A 55 kg bench machine has a steel base with an instrument cabinet behind its left end. This part carries the machine's left end on two levelling feet. Positions are x from the base's left end and y back from its front face.

- The base's front wall covers y 0 to 15 and its rear wall y 255 to 270. Their undersides are level, 75 mm above the bench.
- The cabinet's sheet floor lies at the same level, from y 280 to 510, and is to be held down.
- Feet with M10 studs stand at x 29, y 27 and x 29, y 470. Foot and lock nut take 29 mm of the height above the bench.
- On an uneven bench the machine may rock on two feet, so one foot can carry half the weight, 270 N.
- 150 are needed a year, for use in a dry room.

The rear foot stands 200 mm behind the base, so this is a cantilever as well as a foot plate. A plain flat does it: S235, 60 x 10 mm, sawn to 510 mm so that it ends level with the cabinet's floor, then drilled, tapped and powder coated.

The bending moment at the rear wall is 270 N x 200 mm = 54 N m. Two countersunk M5 screws weaken the bar there. Even if their 11.2 mm countersinks went right through, 37.6 x 10² / 6 = 627 mm³ would remain, and the stress would be 86 MPa against a yield of 235 MPa. With the bending between the walls, the bar gives by about 1.6 mm at the rear foot, which the foot's thread takes up.

The 10 mm thickness also gives the M10 studs a thread one diameter long, so no nuts have to be welded on. Two M4 threads at y 380 and 440 hold the cabinet's floor. Four M5 screws, two in each wall, fix the bar to the base.

The part in CadQuery (millimetres):

```python
"""Left foot bar."""

import cadquery as cq

CLEAR = {2.5: 2.9, 3: 3.4, 4: 4.5, 5: 5.5, 6: 6.6}
BASE_W = 270
WALL_T = 15
BAR_T = 10
LEFT_BAR_W = 60
LEFT_BAR_L = 510
LEFT_BAR_SCREWS = [(x, y) for y in (WALL_T / 2, BASE_W - WALL_T / 2) for x in (18, 45)]
LEFT_FEET = [(29, 27), (29, 470)]
FLOOR_BAR_SCREWS = [(30, 380), (30, 440)]

bar = (
    cq.Workplane("XY")
    .box(LEFT_BAR_W, LEFT_BAR_L, BAR_T, centered=False)
    .faces(">Z")
    .workplane(origin=(0, 0, 0))
    .pushPoints(LEFT_FEET)
    .hole(10)
    .faces(">Z")
    .workplane(origin=(0, 0, 0))
    .pushPoints(FLOOR_BAR_SCREWS)
    .hole(4)
)

# The screws are countersunk from below, where the workplane's y axis points to -Y
bar = (
    bar.faces("<Z")
    .workplane(origin=(0, 0, 0))
    .pushPoints([(x, -y) for x, y in LEFT_BAR_SCREWS])
    .cskHole(CLEAR[5], 2.24 * 5, 90)
)

result = bar
```
